- Keeps the circuit board under a 2.5-inch drive from touching the steel flange that the drive rests on.
- Positions are from the tray's middle (x) and the rear face of its front wall (y).
- The flange is flat from x 21.4 to its fold at x 35.2, and from y −106 to −4. The fold has relief slots that reach in to x 34.2.
- The drive covers y −104.6 to −4.2. It slides in over the flange from the rear.
- Threads are 3.0 mm above the drive's base; the rail's screw holes are 3.1 mm above the flange.
- Fitted by hand; 200,000 a year.

The screw heights leave exactly 0.1 mm between drive and flange, so the insulator is a 0.1 mm PET adhesive tape. Loose sheet would be pushed forward by the entering drive.

It is a plain strip 9 mm wide and 93.5 mm long, kiss-cut on a steel-rule die. It lies from x 22.5 to 31.5, which keeps it 1.1 mm from the flange's free edge and 2.7 mm from the relief slots. A hand-placed strip can therefore sit a little off without overhanging. Its rear end is 1.5 mm short of the flange's. At the front it stops 6.8 mm short of the drive's end, where only the 0.1 mm gap insulates. The corners have a 0.5 mm radius, since sharp ones lift first. The rear end, where the entering drive first meets the strip, runs straight across at y −104.5, so that there are no short tabs for the drive to lift.

The part in OpenSCAD (millimetres):

```openscad
// Film.

$fn = 96;

film_t = 0.1;
film_x = [22.5, 31.5];
film_y = [-104.5, -11];
film_r = 0.5;

// A rounded plate between two pairs of limits.
module between(xs, ys, radius) {
    translate([xs[0], ys[0], 0])
        linear_extrude(film_t)
            offset(r = radius)
                offset(delta = -radius)
                    square([xs[1] - xs[0], ys[1] - ys[0]]);
}

module film() {
    between(film_x, film_y, film_r);
}

film();
```
